The iron body of a spring-applied brake houses its coil and springs; measure from the face that attracts the brake plate. The potted 24 V coil is a ring of 48.4 to 75.6 mm diameter, reaching 22 mm deep, whose 5 mm lead leaves radially at 330°, 17 mm deep, through a grommet for an 8 mm hole. At 45 mm radius are six 8 mm springs (70°, 110°, 190°, 230°, 310°, 350°), each giving 78 N at 18.2 mm length with the plate 0.2 mm away, and three 8.53 mm sleeves (30°, 150°, 270°), seated 5 mm deep, with M5 × 50 screws into a cover 13.2 mm in front, threaded 14 mm deep. A 25 mm hub turns in the middle, a rubber collar grips 102 mm outside, and 50 mm of depth is free. 1,000 a year, indoors.

Flux needs soft iron with no narrow place in its path. S235 is turned from a sawn slug, and the groove, pockets and seats are then milled; it is zinc plated except for the seats.

- The body is 102 mm across for the collar and 30 mm long, with a 30 mm bore around the hub. The 22 mm coil groove leaves an 8 mm floor: π × 48 × 8 = 1,206 mm², more than the inner pole's 1,103 mm².
- Spring pockets are 18 mm deep, which with the 0.2 mm gap gives the springs their length. At 8.8 mm wide they leave 1.6 mm to the outside.
- Sleeve seats are 8.5 mm, a light press. Counterbores 5.5 mm deep sink the screw heads and leave 12.3 mm of screw in the cover.
- A 5.6 mm slot lets the lead drop in with the coil, so it need not be threaded through its hole.

The part in FreeCAD (millimetres):

```python
"""Brake magnet body."""

import FreeCAD as App
import Part
from FreeCAD import Vector
from math import cos, radians, sin

CLEAR = {4: 4.5, 5: 5.5, 6: 6.6, 8: 9}
M5_COUNTERBORE = 9.5
BRAKE_D, BRAKE_L = 102, 30
BRAKE_BORE, COIL_GROOVE_D, COIL_GROOVE_DEPTH = 30, (48, 76), 22
BRAKE_SCREW_R = 45
BRAKE_SCREW_ANGLES = (30, 150, 270)
BRAKE_SCREW_SUNK = 5.5
SLEEVE_SEAT_D = 8.5
SLEEVE_SEAT_DEPTH = 5
SPRING_ANGLES = tuple(a + 60 + side * 20 for a in BRAKE_SCREW_ANGLES for side in (-1, 1))
SPRING_POCKET_D = 8.8
SPRING_POCKET_DEPTH = 18
LEAD_ANGLE = 330
LEAD_DEPTH = 17
LEAD_HOLE_D = 8
LEAD_SLOT_W = 5.6  # the lead passes down this slot to its hole as the coil goes in
MAGNET_OUTSIDE = [(BRAKE_D, -BRAKE_L, 0.8), (BRAKE_D, 0, 0.5)]
MAGNET_INSIDE = [(BRAKE_BORE, -BRAKE_L, 0.5), (BRAKE_BORE, 0, 0.5)]

Z = Vector(0, 0, 1)


def polar(r, angle):
    return Vector(r * cos(radians(angle)), r * sin(radians(angle)), 0)


def places(r, angles):
    return [polar(r, a) for a in angles]


BRAKE_SCREWS = places(BRAKE_SCREW_R, BRAKE_SCREW_ANGLES)
BRAKE_SPRINGS = places(BRAKE_SCREW_R, SPRING_ANGLES)


def chamfered(outline):
    """The corners (diameter, z) of a closed turned outline, each chamfer replaced by its two ends."""
    corners = []
    for before, here, after in zip(outline[-1:] + outline, outline, outline[1:] + outline):
        if len(here) == 2:
            corners.append(here)
            continue
        for other in (before, after):
            way = Vector((other[0] - here[0]) / 2, other[1] - here[1], 0).normalize() * here[2]
            corners.append((here[0] + 2 * way.x, here[1] + way.y))
    return corners


def half_section(outside, inside=None):
    """The face to revolve about z. Both outlines run toward +z; without an inside the piece is solid."""
    inside = inside or [(0, outside[0][1]), (0, outside[-1][1])]
    points = [Vector(d / 2, 0, z) for d, z in chamfered(outside + inside[::-1])]
    return Part.Face(Part.makePolygon(points + points[:1]))


def turned(outside, inside=None):
    return half_section(outside, inside).revolve(Vector(0, 0, 0), Z, 360)


def lead_hole(diameter, depth):
    """The hole from just outside the round face inward, depth counted from that face."""
    hole = Part.makeCylinder(diameter / 2, depth + 1)
    hole.Placement = App.Placement(Vector(0, 0, 0), App.Rotation(Z, LEAD_ANGLE)) * App.Placement(
        Vector(BRAKE_D / 2 + 1, 0, -LEAD_DEPTH), App.Rotation(Vector(0, 1, 0), -90)
    )
    return hole


def lead_slot(width, reach, depth):
    start = COIL_GROOVE_D[1] / 2 - 2
    slot = Part.makeBox(reach / 2 - start, width, depth, Vector(start, -width / 2, -depth))
    return slot.rotated(Vector(0, 0, 0), Z, LEAD_ANGLE)


# the seam of the turned faces lies at the lead slot, so the slot leaves each of them in one piece
body = turned(MAGNET_OUTSIDE, MAGNET_INSIDE).rotated(Vector(0, 0, 0), Z, LEAD_ANGLE)

groove_inside, groove_outside = COIL_GROOVE_D
body = body.cut(turned(
    [(groove_outside, -COIL_GROOVE_DEPTH), (groove_outside, 0)],
    [(groove_inside, -COIL_GROOVE_DEPTH), (groove_inside, 0)],
))

for p in BRAKE_SPRINGS:
    body = body.cut(Part.makeCylinder(SPRING_POCKET_D / 2, SPRING_POCKET_DEPTH, p - Z * SPRING_POCKET_DEPTH))

sleeve_seat = turned([(SLEEVE_SEAT_D, -SLEEVE_SEAT_DEPTH), (SLEEVE_SEAT_D, -0.3), (SLEEVE_SEAT_D + 0.6, 0)])
for p in BRAKE_SCREWS:
    back = p - Z * BRAKE_L
    body = body.cut(sleeve_seat.translated(p))
    body = body.cut(Part.makeCylinder(CLEAR[5] / 2, BRAKE_L, back))
    body = body.cut(Part.makeCylinder(M5_COUNTERBORE / 2, BRAKE_SCREW_SUNK, back))

body = body.cut(lead_slot(LEAD_SLOT_W, BRAKE_D + 2, LEAD_DEPTH))
body = body.cut(lead_hole(LEAD_HOLE_D, (BRAKE_D - COIL_GROOVE_D[1]) / 2 + 2))

result = body
Part.show(result)
```
